- Front body of a hand-wired RJ45 keystone jack. Datum: front face, mid-plane, and a centreline midway between two hinges.
- Plug: IEC 60603-7 cavity, 11.9 x 6.8 mm, floor 2.5 mm below the centreline, catch 2.4 mm deep; pull 49 N.
- Eight sprung beams, 0.45 mm wide at 1.02 mm pitch, press upward and must rest 2.2 mm above the floor at 9.65 mm depth.
- The beams' loops reach forward to 1.4 mm depth, and their legs lie as low as 5.65 mm below the centreline. A holder round the legs, 9.4 mm wide, lies 2.6 to 6.3 mm below the centreline, from 12.15 mm depth to the circuit board.
- Panel: opening 14.7 x 19.3 mm, 1.5 to 1.6 mm thick, front at 8.2 mm depth. A neighbour's latch holds the upper edge; this part hooks the lower.
- Circuit board: 16.0 x 11.6 x 1.6 mm (only 11.3 mm over the middle 8.2 mm), front at 14.4 mm depth, pushed forward with 240 N.
- Two wings swing 90 degrees on 3.0 mm pins, 7.7 mm above and below the centreline at 15.0 mm depth. Pin tips stand 6.9 mm from the mid-plane; 70 N each.
- Rear block: meets at 16.0 mm depth; windows 5.1 mm wide start at 17.4 mm, in walls 6.85 mm from the mid-plane. A tongue on each of these walls, 0.8 mm thick, reaches forward from the seam and narrows from 7.7 mm to 4.3 mm at 13.85 mm depth. No tools.
- -10 to 60 °C, class V-0; 500,000 a year.

The volume pays for a mould with slides, so I mould it in PC-ABS V0, parted on the mid-plane. One slide cores the plug cavity, another the contact room.

Behind the catch the room widens and leaves two shoulders. Each takes half of 49 N over 2.4 x 2.2 mm, only 4.6 MPa. The stop wall carries a comb with 0.6 mm grooves, so each beam has 0.075 mm a side, and a bar above them sets the rest height.

The board sits on ledges that take the 240 N. The hinge sockets are closed rings, 3.2 mm wide and 0.85 mm deep. A ramp from the front lifts each pin about 0.45 mm before it drops in, so the rim that bears the load stays whole.

Two tabs, 6.0 x 1.05 mm with 0.4 mm barbs, snap into the rear block. The fixed panel ramp stands 1.3 mm high, and the stop behind it only 0.9 mm, so that the jack can be tilted in.

The model, in FreeCAD:

```python
"""Housing. It lies on its side: up is +x, depths count from the front face toward -y, and the mid-plane is z = 0."""

import FreeCAD as App
import Part
from FreeCAD import Vector
from math import cos, radians, sin, tan

DRAFT = 0.5
SLOPE = tan(radians(DRAFT))
WALL, PLAY, GAP, LAND = 1.05, 0.05, 0.1, 0.5
SNAP_PLAY = 0.15  # behind each catch and at faces that could meet first, so that it drops in at either end of the moulding tolerance
FACE_W, FACE_H, FACE_R = 16.0, 14.5, 0.4
CATCH_H, PAD_X, PAD_END = 9.4, 10.4, 18.9
PANEL_FRONT, PANEL_BACK, RAMP_START, RAMP_H, STOP_H = 8.2, 9.9, 5.0, 1.3, 0.9
BUFFER_X, BUFFER_D, BUFFER_H = 10.3, 8.5, 4.0  # the latch meets it before the jack can shift off its fixed ramp
BODY_X, BODY_H, BODY_START, SEAM = 9.1, 15.3, 11.0, 16.0
RIB_W, RIB_START, RIB_END, RIB_H = 5.2, 12.3, 13.7, 0.7
TONGUE_TIP, TONGUE_BASE, TONGUE_T, TAB_W, TAB_T, BARB_W, BARB_H = 4.4, 8.1, 0.8, 6.0, 1.05, 3.6, 0.4
TAB_Z = BODY_H / 2 - TONGUE_T - PLAY
PIVOT_X, PIVOT_D, KNUCKLE_R = 7.7, 15.0, 2.6
KNUCKLE_X, KNUCKLE_OUT, KNUCKLE_Z, KNUCKLE_WEB, KNUCKLE_END, TIE_END = 6.4, 9.75, 4.85, 0.8, 18.3, 17.6
PIN_D, PIN_H, PIN_PLAY, LANE_DEPTH, LANE_L, LANE_ANGLE = 3.0, 0.85, 0.2, 0.3, 4.4, 60  # each pin bears 70 N as the wires go in
LANE_X, LANE_Y = cos(radians(LANE_ANGLE)), sin(radians(LANE_ANGLE))
JACK_W, JACK_H, JACK_FLOOR, JACK_DEPTH = 11.9, 6.8, -2.5, 8.6
SLOT_W, SLOT_H, NOTCH_W, NOTCH_H, CATCH_D = 6.3, 1.5, 4.06, 3.7, 2.4
PITCH, NOSE_X = 1.02, 1.2
PIN_Z = [(3.5 - k) * PITCH for k in range(8)]
JACK_ROOF, STOP_END = JACK_FLOOR + JACK_H, JACK_DEPTH + WALL
STRIP_T = 0.4
LOOP_R = 1.0
LOOP_X = -4.45
LOOP_D = 2.6
BEAM_ANGLE = 22
TUNNEL_X, TUNNEL_D, TUNNEL_H, GROOVE, COMB_LEAD = -5.85, 1.3, 10.8, 0.6, 0.25
BEAM_SLOPE = tan(radians(BEAM_ANGLE))
BAR_X = LOOP_X + (LOOP_R + STRIP_T / 2) / cos(radians(BEAM_ANGLE)) + (STOP_END - LOOP_D) * BEAM_SLOPE
COMB_X = BAR_X - WALL
HOLDER_LOW = -6.3
BOARD_W, BOARD_H, BOARD_T, BOARD_R, WAIST_H, WAIST_L, LEDGE = 16.0, 11.6, 1.6, 0.5, 11.3, 8.2, 0.4
BOARD_D = SEAM - BOARD_T
HOLDER_D = BODY_START + WALL + GAP
FLOOR_D = 20.2
WINDOW_D = 17.4


def outline(*corners):
    """A face of a polygon, by its corners."""
    return Part.Face(Part.makePolygon([*corners, corners[0]]))


def mirrored(*corners):
    """The corners of one side, and then those of the other."""
    return [*corners, *[(-x, y) for x, y in reversed(corners)]]


def prism(x0, x1, height, start, end, draft=DRAFT):
    """A rectangle from x0 to x1 at the depth start, drawn with draft to the depth end."""
    inset = abs(end - start) * tan(radians(draft))
    rear, front = (0, inset) if start > end else (inset, 0)
    return Part.makeWedge(
        x0 + rear, -max(start, end), -height / 2 + rear, -height / 2 + front, x0 + front,
        x1 - rear, -min(start, end), height / 2 - rear, height / 2 - front, x1 - front,
    )


def drafted(height, *corners):
    """A polygon on the mid-plane, by its corners anticlockwise, drawn up with draft."""
    base = [Vector(x, y, 0) for x, y in corners]
    tip = []
    for before, corner, after in zip(base[-1:] + base[:-1], base, base[1:] + base[:1]):
        a = (corner - before).normalize()
        b = (after - corner).normalize()
        inward = Vector(-a.y - b.y, a.x + b.x, 0)
        tip.append(corner + inward * (height * SLOPE / (1 + a.dot(b))) + Vector(0, 0, height))
    sides = [outline(base[i - 1], base[i], tip[i], tip[i - 1]) for i in range(len(base))]
    return Part.makeSolid(Part.makeShell([outline(*base), outline(*tip), *sides]))


def rounded(solid, radius, height, x, y, turn):
    """A drafted solid with one square corner rounded about x, y; turn is the angle at which the arc starts."""
    centre, up = Vector(x, y, 0), Vector(0, 0, 1)
    corner = Part.makeBox(2 * radius, 2 * radius, height, centre).rotated(centre, up, turn)
    quarter = Part.makeCone(radius, radius - height * SLOPE, height, centre, up, 90).rotated(centre, up, turn)
    return solid.cut(corner).fuse(quarter)


def plug_room():
    """The RJ45 cavity with its two latch slots, cored from the face"""
    lean = SLOPE * JACK_DEPTH
    return prism(JACK_FLOOR - lean, JACK_ROOF + lean, JACK_W + GAP, 0, JACK_DEPTH).multiFuse([
        prism(0, JACK_ROOF + SLOT_H, SLOT_W, 0, CATCH_D, draft=0),
        prism(0, JACK_ROOF + NOTCH_H, NOTCH_W, 0, CATCH_D, draft=0),
    ])


def board_room(play=0):
    """Room for the board, open to the rear: it has a waist for the housing's tabs"""
    side = [(WAIST_L / 2, WAIST_H / 2 + play), (WAIST_L / 2 + LAND, BOARD_H / 2 + play), (BOARD_W / 2 + play, BOARD_H / 2 + play)]
    corners = mirrored(*side, *[(x, -y) for x, y in reversed(side)])
    room = outline(*[Vector(x, -BOARD_D, z) for x, z in corners]).extrude(Vector(0, BOARD_D - FLOOR_D, 0))
    edges = [
        e for e in room.Edges
        if abs(e.CenterOfMass.x) > BOARD_W / 2 + play - PLAY and abs(e.CenterOfMass.z) > BOARD_H / 2 + play - PLAY
    ]
    return room.makeFillet(BOARD_R, edges)


def contact_room():
    """What the housing is cored with from the rear"""
    side, height = BOARD_W / 2 - LEDGE, BOARD_H - 2 * LEDGE
    # The board's seat, and inside its ledges room for the tails and for the holder, which lies on a rib
    room = board_room(GAP).fuse(prism(-side, side, height, BOARD_D, HOLDER_D - GAP))
    room = room.cut(prism(-BODY_X, HOLDER_LOW - PLAY, 2 * WALL, HOLDER_D - GAP, BOARD_D))
    room = room.fuse(prism(TUNNEL_X, side, height, BOARD_D, STOP_END))
    # The tunnel in which legs and loops spring freely, open to the plug between two ledges
    room = room.fuse(prism(TUNNEL_X, JACK_FLOOR - WALL, TUNNEL_H, BOARD_D, TUNNEL_D))
    room = room.fuse(prism(TUNNEL_X, JACK_FLOOR + 3 * PLAY, 9 * PITCH, BOARD_D, TUNNEL_D))
    # Room for the plug's nose and tab, which leaves the catch shoulders
    room = room.fuse(prism(NOSE_X, BOARD_W / 2 + GAP, SLOT_W + 2 * GAP, BOARD_D, CATCH_D))
    room = room.fuse(prism(JACK_ROOF + WALL, side, height, BOARD_D, CATCH_D))
    # A comb in the plug's stop wall guides the beams and holds them preloaded; its grooves flare to gather them as they spring back
    room = room.fuse(prism(LOOP_X, COMB_X, 7 * PITCH + GROOVE + 2 * GAP, STOP_END, JACK_DEPTH, draft=0))
    corners = mirrored((GROOVE / 2 + GAP, COMB_X), (GROOVE / 2, COMB_X + COMB_LEAD), (GROOVE / 2, BAR_X))
    groove = outline(*[Vector(x, -STOP_END, z) for z, x in corners]).extrude(Vector(0, WALL, 0))
    return room.multiFuse([groove.translated(Vector(0, 0, z)) for z in PIN_Z]).removeSplitter()


left, top, clear = BODY_X - FACE_W, BODY_H / 2, BODY_X + GAP
pivots = [(-PIVOT_X, -PIVOT_D), (PIVOT_X, -PIVOT_D)]

# Snout, body and hinge knuckles
face = drafted(FACE_H / 2, (left, 0), (left, -SEAM), (BODY_X, -SEAM), (BODY_X, 0))
face = rounded(face, FACE_R, FACE_H / 2, BODY_X - FACE_R, -FACE_R, 0)
face = rounded(face, FACE_R, FACE_H / 2, left + FACE_R, -FACE_R, 90)
knuckles = drafted(
    top,
    *mirrored((KNUCKLE_OUT, -KNUCKLE_END), (KNUCKLE_OUT, -PIVOT_D), (BODY_X, -PIVOT_D), (BODY_X, -BODY_START))
)
knuckles = rounded(knuckles, LAND, top, LAND - KNUCKLE_OUT, LAND - KNUCKLE_END, 180)
knuckles = rounded(knuckles, LAND, top, KNUCKLE_OUT - LAND, LAND - KNUCKLE_END, 270)
knuckle = Part.makeCone(KNUCKLE_R, KNUCKLE_R - top * SLOPE, top, Vector(-PIVOT_X, -PIVOT_D, 0))
corners = mirrored((KNUCKLE_X - KNUCKLE_WEB, GAP - SEAM), (KNUCKLE_X, GAP - SEAM - KNUCKLE_WEB), (KNUCKLE_X, -FLOOR_D))
between = outline(*[Vector(x, y, 0) for x, y in corners]).extrude(Vector(0, 0, top))
housing = face.fuse(knuckles).fuse(knuckle).fuse(knuckle.mirror(Vector(0, 0, 0), Vector(1, 0, 0))).cut(between)

# The block's side walls pass inside the webs that tie the knuckles together
tie_x = PIVOT_X + KNUCKLE_R
housing = housing.fuse(drafted(CATCH_H / 2, (0, -TIE_END), (tie_x, -TIE_END), (tie_x, -PIVOT_D), (0, -PIVOT_D)))
housing = housing.cut(prism(-clear, clear, 2 * KNUCKLE_Z, SEAM - GAP, FLOOR_D, draft=0))
housing = housing.cut(prism(0, PAD_X, 2 * KNUCKLE_Z, TIE_END, FLOOR_D, draft=0))

# Fixed panel ramp, and the pad whose front is the panel stop; that is low, so that the jack can be tilted in
ramp = drafted(
    CATCH_H / 2,
    (0, -RAMP_START), (left, -RAMP_START), (left - RAMP_H, LAND - PANEL_FRONT), (left - RAMP_H, -PANEL_FRONT), (0, -PANEL_FRONT),
)
pad = drafted(
    CATCH_H / 2,
    (0, -PANEL_BACK), (left - STOP_H, -PANEL_BACK), (-PAD_X, -BODY_START), (-PAD_X, -PAD_END),
    (-clear, -PAD_END), (-clear, -PIVOT_D), (0, -PIVOT_D),
)
buffer = drafted(
    BUFFER_H / 2,
    (0, -BUFFER_D - WALL), (BUFFER_X, -BUFFER_D - WALL), (BUFFER_X, -BUFFER_D), (0, -BUFFER_D),
)
housing = housing.fuse(ramp).fuse(pad).fuse(buffer)

# Rib that stops the closing wings, and the seat of the block's tongue
corners = mirrored((TONGUE_TIP / 2, -RIB_START), (RIB_W / 2, -(RIB_START + RIB_END) / 2), (TONGUE_TIP / 2, -RIB_END))
rib = outline(*[Vector(x, y, top) for x, y in corners]).extrude(Vector(0, 0, RIB_H))
corners = mirrored((TONGUE_TIP / 2, -RIB_END), (TONGUE_BASE / 2, -SEAM))
seat = outline(*[Vector(x, y, TAB_Z) for x, y in corners]).extrude(Vector(0, 0, top))
housing = housing.fuse(rib).cut(seat)

# Snap tab with its barb
tab = Part.makeBox(TAB_W, FLOOR_D - BOARD_D, TAB_T, Vector(-TAB_W / 2, -FLOOR_D, TAB_Z - TAB_T))
catch = -WINDOW_D - SNAP_PLAY
barb = outline(
    Vector(-BARB_W / 2, catch, TAB_Z),
    Vector(-BARB_W / 2, catch, TAB_Z + BARB_H),
    Vector(-BARB_W / 2, catch - LAND, TAB_Z + BARB_H),
    Vector(-BARB_W / 2, -FLOOR_D + LAND, TAB_Z),
).extrude(Vector(BARB_W, 0, 0))
housing = housing.fuse(tab).fuse(barb)

# Pin sockets. A ramp leads each pin in from the front, where the rim bears no load
for x, y in pivots:
    housing = housing.cut(Part.makeCylinder((PIN_D + PIN_PLAY) / 2, PIN_H, Vector(x, y, top - PIN_H)))
for s in (-1, 1):
    along = Vector(s * LANE_X, LANE_Y, 0)
    across = Vector(LANE_Y, -s * LANE_X, 0) * (PIN_D / 2 + PLAY)
    start = Vector(s * PIVOT_X, -PIVOT_D, top) - across
    corners = [(0, 0), (0, -LANE_DEPTH), (PIN_D / 2 + LAND, -LANE_DEPTH), (LANE_L, GAP - PIN_H), (2 * LANE_L, GAP - PIN_H), (2 * LANE_L, 0)]
    lane = outline(*[start + along * u + Vector(0, 0, z) for u, z in corners]).extrude(across * 2)
    housing = housing.cut(lane)

housing = housing.fuse(housing.mirror(Vector(0, 0, 0), Vector(0, 0, 1))).removeSplitter()
housing = housing.cut(plug_room()).cut(contact_room())

result = housing.removeSplitter()
Part.show(result)
```
